- One pin for two places in a crawling bath toy: the axle of a small wheel, and the pivot of the pawl beside it.
- Datum: midway between two ABS lugs. Their inner faces are 8.4 mm apart and their outer faces about 12.1 mm, each with a 1.98 mm hole.
- Wheel bore 2.2 mm, pawl bore 2.15 mm; both turn freely while the pin stands still.
- Room beyond the outer faces: 3 mm on one side.
- Worst load: 40 N across the pin between the lugs, when the toy is dragged backward under a hand.
- It must not work its way out. Soapy water and grit, no oil.
- 1,200,000 a year, pushed in by hand press from one side.

Using one pin in both places gives one tool and no mix-up at assembly. Taken at mid-span, 40 N bends a 2 mm pin to 40 × 8.4 / 4 / 0.785 = 107 MPa. A plastic pin would fail at that; 304 stainless carries it and does not rust.

Cold heading from wire makes the head and cuts nothing away. The head is 3.4 mm across and 0.8 mm thick, and stops the pin at the lug. The shank is 12 mm long, so its far end stays just inside the other lug and nothing sticks out.

At 2 mm the shank is 0.02 mm larger than the holes. A knurl rolled under the head bites into the near lug and keeps the pin from turning or creeping out. The rest stays smooth, as wheel and pawl run on it. A small taper at the tip finds the second hole.

The part in CadQuery (millimetres):

```python
"""Axle. The knurl under the head is drawn smooth: it is 2.2 mm across its crests and ends inside the near lug."""

import cadquery as cq

AXLE_D, AXLE_LENGTH, AXLE_HEAD = 2, 12, (3.4, 0.8)


def rivet_profile(d, length, head):
    """A pin with a flat head; z = 0 is the head's underside."""
    (across, t), r = head, d / 2
    return [(0, t), (across / 2 - 0.3, t), (across / 2, t - 0.3), (across / 2, 0), (r, 0), (r, 0.3 - length), (r - 0.2, -length), (0, -length)]


result = (
    cq.Workplane("XZ")
    .polyline(rivet_profile(AXLE_D, AXLE_LENGTH, AXLE_HEAD))
    .close()
    .revolve(360, (0, 0, 0), (0, 1, 0))
)
```
